- Under a cover in a robot's elbow, two harness sections meet at plug pairs. This part holds those plugs and the bundles to both sides of them.
- Datum: the joint's axis on the link's milled cover face; y points along the forearm.
- Link: four M5 threads in Ø11 pads at (±33.5, ±58.0).
- Cables rise from the joint's bore at the centre, split to both sides and leave toward +y, down into the link. Nothing may cross their way between the two upper pads.
- Tie points: about (±54, ±39), for half bundles 7.5 mm thick.
- Six of the link's screw heads stand 1 mm above the cover face, within Ø116 round the axis, and must stay reachable.
- Cover: its inside leaves a radius of 75 mm free. Plugs need the height, so stay under 4 mm.
- Load: 10 N from the flexing harness.
- Dry, closed room.
- 400 a year.

The plugs lie on both sides of the joint and the middle must stay open, so the part is a flat ring. Its centreline has a 67 mm radius, which runs through all four threads.

The band is 6 mm wide, narrow enough for a cable tie to go round it. Its inner edge is Ø128, which leaves the screw heads within Ø116 free for a driver. Toward the forearm the ring is cut away between the upper two screws, where the bundles pass down into the link; the discs round the two holes leave an opening 56 mm wide.

Round each Ø5.5 hole the band widens to an 11 mm disc, which matches the pad below.

I laser-cut it from 2 mm DC01 sheet: no bends and no tooling. Taken as a straight beam between two screws, 116 mm apart, 10 N gives 290 N mm on a 4 mm³ section, or 73 MPa. Tumbling takes the sharp edges off for the ties, and zinc protects the steel.

The part in FreeCAD (millimetres):

```python
"""Elbow carrier."""

import math
import FreeCAD as App
import Part
from FreeCAD import Vector

CLEARANCE = {2.5: 2.7, 3: 3.4, 4: 4.5, 5: 5.5, 6: 6.6, 8: 9, 10: 11}  # ISO 273


def polar(radius, angle):
    return radius * math.cos(math.radians(angle)), radius * math.sin(math.radians(angle))


def both_sides(points):
    return [(side * u, v) for u, v in points for side in (1, -1)]


def corners(u, v):
    return both_sides([(u, v), (u, -v)])


BRACKET_THICK = 2
CARRIER_WIDTH, CARRIER_PAD, CARRIER_M, CARRIER_ANGLE = 6, 11, 5, 60  # the ring that carries the plugs under a cheek's cover
CARRIER_RADIUS = 67  # radius of the plug carrier

carrier_screws = corners(*polar(CARRIER_RADIUS, CARRIER_ANGLE))
origin, up = Vector(0, 0, 0), Vector(0, 0, 1)

# Open ring, which ends in the middle of the two upper pads
inner = CARRIER_RADIUS - CARRIER_WIDTH / 2
outer = CARRIER_RADIUS + CARRIER_WIDTH / 2
section = Part.Face(Part.makePolygon([
    Vector(inner, 0, 0),
    Vector(outer, 0, 0),
    Vector(outer, 0, BRACKET_THICK),
    Vector(inner, 0, BRACKET_THICK),
    Vector(inner, 0, 0),
]))
section.rotate(origin, up, 180 - CARRIER_ANGLE)
ring = section.revolve(origin, up, 180 + 2 * CARRIER_ANGLE)

pads = []
holes = []
for x, y in carrier_screws:
    centre = Vector(x, y, 0)
    pad = Part.makeCylinder(CARRIER_PAD / 2, BRACKET_THICK, centre)
    pad.rotate(centre, up, math.degrees(math.atan2(-y, 3 * x)))  # turns the seam into the ring
    pads.append(pad)
    holes.append(Part.makeCylinder(CLEARANCE[CARRIER_M] / 2, BRACKET_THICK + 2, Vector(x, y, -1)))

carrier = ring.multiFuse(pads).removeSplitter()
carrier = carrier.cut(holes)

result = carrier
Part.show(result)
```
